- Job: holds three 6 kV cables up under the roof of a transformer bay, where they cross from the wall to the transformer.
- Datum: inner face of the low top rail's web, measured up the roof's 7 degree slope.
- It hangs from the two top rails. Their upper legs, 4 mm thick, lie against the roof and cover 0 to 77 mm and 2484 to 2561 mm. The webs close the space at both ends.
- Cables: 26 mm in diameter, square to the bearer, at 190, 392 and 593 mm. They must be tied, not clamped hard.
- Load: up to 60 N from each cable.
- Air in the bay: -45 °C to warm, damp, no rain.
- 80 a year.

The load is small but the span is 2.4 m, so stiffness should come from folds, not thickness. I take 3 mm DC01 sheet, laser-cut and folded, then painted with the frame.

The section is 60 mm high. A short upper leg, 41.5 mm wide, is welded under the rails' legs. The lower leg is about twice as wide and gives the cables a flat seat beneath. Even with all 180 N at mid-span, plus the bearer's own 10 kg, the stress from bending stays under 30 MPa. But the ties pull 60 mm beside the web, and the low rail takes most of that twist, 10.4 N m. Over a lap of 61 mm it bends the 3 mm upper leg with some 115 MPa. DC01 yields at 140 MPa or more, so it holds.

The length is 2520 mm. That laps the rails' legs by 61 and 51 mm and leaves room at both webs to swing it in.

Each cable gets two slots, 8 x 16 mm, whose middles are 26 mm apart, the cable's own diameter. A tie goes up one side and down the other and pulls the cable straight against the sheet. The slots are cut with the outline, so they need no drilling or loose clips.

CAD program (build123d, mm):

```python
"""Cable bearer. x = 0 is its middle, 1275 up the slope from the inner face of the low rail's web, and x runs down the slope; z = 0 is the roof's underside."""

import math
from build123d import *

BOTH = NEAR, FAR = (-1, 1)


def about(size, middle=0):
    """The two ends of a size that is centred on middle."""
    return middle - size / 2, middle + size / 2


def row(count, pitch, middle=0):
    """Evenly spaced places, centred on middle."""
    return [middle + (k - (count - 1) / 2) * pitch for k in range(count)]


HALF_W = 1350
SLOPE = 7
RAFTER_MID, RAFTER_L, RAFTER_H, TOP_RAIL_T = -1355, 2520, 60, 4
MV_X = 455
POLES = row(3, 200, 390)
STRIP_Y = 27
BEARER_LEG = 40
BEARER_T = 3
MV_CABLE_D = 26
TIE_SLOT = (8, 16)
BEARER_TIE = 20
CABLE_X = [MV_X + y + STRIP_Y for y in POLES]
X = Vector(1, 0, 0)
Y = Vector(0, 1, 0)
CUT = Mode.SUBTRACT


def prism(sketch, axis, span, mode=Mode.ADD):
    """Extrudes a sketch along X (drawn in y, z), Y (drawn in x, z) or Z (drawn in x, y)."""
    start, end = sorted(span)
    plane = Plane.YZ.offset(start) if axis is X else Plane.XZ.offset(-start) if axis is Y else Plane.XY.offset(start)
    extrude([plane * face for face in sketch.faces()], amount=end - start, dir=axis, mode=mode)


def folded(points, thickness, radius=None):
    """The section of a sheet or bar that is bent along a middle line; the inside radius is one thickness unless given."""
    radius, points = radius or thickness, [Vector(p) for p in points]
    ways = [(b - a).normalized() for a, b in zip(points, points[1:])]
    sides = [Vector(-way.Y, way.X) for way in ways]
    mitres = [sides[0], *[(m + n) / (1 + m.dot(n)) for m, n in zip(sides, sides[1:])], sides[-1]]
    right, left = ([p + m * (side * thickness / 2) for p, m in zip(points, mitres)] for side in BOTH)
    with BuildSketch() as sketch:
        Polygon(*right, *left[::-1], align=None)
        for k in range(1, len(ways)):
            inner, outer = (left[k], right[k]) if ways[k - 1].cross(ways[k]).Z > 0 else (right[k], left[k])
            fillet(sketch.vertices().sort_by_distance(inner)[0], radius)
            fillet(sketch.vertices().sort_by_distance(outer)[0], radius + thickness)
    return sketch.sketch


def on_bearer(x):
    """Where a cable crosses under the bearer; x is its distance from the middle of the house. The result, like RAFTER_MID, is measured down the slope from the top edge of the low wall."""
    return Vector(round((x - HALF_W) / math.cos(math.radians(SLOPE))) + 10, 0, -TOP_RAIL_T - RAFTER_H - MV_CABLE_D / 2)


cables = CABLE_X

with BuildPart() as bearer:
    top, bottom = -TOP_RAIL_T - BEARER_T / 2, BEARER_T / 2 - TOP_RAIL_T - RAFTER_H
    prism(folded([(0, top), (BEARER_LEG, top), (BEARER_LEG, bottom), (-BEARER_LEG, bottom)], BEARER_T), X, about(RAFTER_L))
    for x in cables:
        with Locations(*[(u, -BEARER_TIE, bottom) for u in about(MV_CABLE_D, on_bearer(x).X - RAFTER_MID)]):
            Box(*TIE_SLOT, BEARER_T, mode=CUT)

result = bearer.part
```
